Two of these long members carry a rotary table on its cart. The table's flat base is 764 × 184 mm and should ride 16 mm above the floor; keys under it reach 39.5 mm from its centre line. The cart's rectangular frame is 884 × 200 mm outside, and shorter cross members of the same profile close its ends. Castor plates are welded to the outer sides near the ends, 798 mm apart, with their tops 75 mm above the floor. Each long member takes 1 kN, spread along the base. It rolls over workshop floors, wet with coolant at times. For 200 carts a year, 400 are needed.

The member needs a ledge for the base and an upright side for the castors. Steel angle, 65 × 50 × 6 mm in S235, gives both from stock.

The ledge's top is at 16 mm, so its underside clears the floor by 10 mm. The 65 mm leg then reaches exactly to the castor plates' tops at 75 mm. Between the two upright legs the base has 2 mm of play each side. Rolled angle has a root radius of about 6 mm in that corner, though: square lower edges on the base would ride on it, some 1.5 mm above the ledge. So the base's designer is asked for a 7 mm × 45° chamfer all round the lower edges. Even with the base against one leg, its flat underside then starts 1 mm clear of the radius. The 187 mm cleat, welded across both ledges to keep the base from sliding, needs the same chamfer on its two lower corners, or it would stand some 3.6 mm above them. The 50 mm ledge ends 10.5 mm short of the keys.

With 1 kN spread over 764 mm between castors 798 mm apart, bending is about 104 N m, or some 22 MPa if the unequal angle is free to bend sideways too. Stiffness is ample.

The ends are sawn at 45°, so the cross members meet them in a closed corner for welding. Paint follows.

The model, in CadQuery:

```python
"""Cart rail. Its outer side lies on y = 0 and its underside on z = 0, 10 mm above the floor; x = 0 is its middle."""

import cadquery as cq

CART_X0 = -494
CART_X1 = 390
RAIL_H = 65
RAIL_W = 50
RAIL_T = 6
ROOT_R = 6  # of rolled angle; a 7 mm chamfer on the base's lower edges clears it
CART_L = CART_X1 - CART_X0

length = CART_L

angle_section = (
    cq.Workplane("YZ")
    .polyline([(0, 0), (RAIL_W, 0), (RAIL_W, RAIL_T), (RAIL_T, RAIL_T), (RAIL_T, RAIL_H), (0, RAIL_H)])
    .close()
    .extrude(length / 2, both=True)
)

outline = (
    cq.Workplane("XY")
    .polyline([(-length / 2, 0), (length / 2, 0), (length / 2 - RAIL_W, RAIL_W), (RAIL_W - length / 2, RAIL_W)])
    .close()
    .extrude(RAIL_H)
)

rail = angle_section.intersect(outline).clean()
rail = rail.edges(cq.NearestToPointSelector((0, RAIL_T, RAIL_T))).fillet(ROOT_R)

result = rail
```
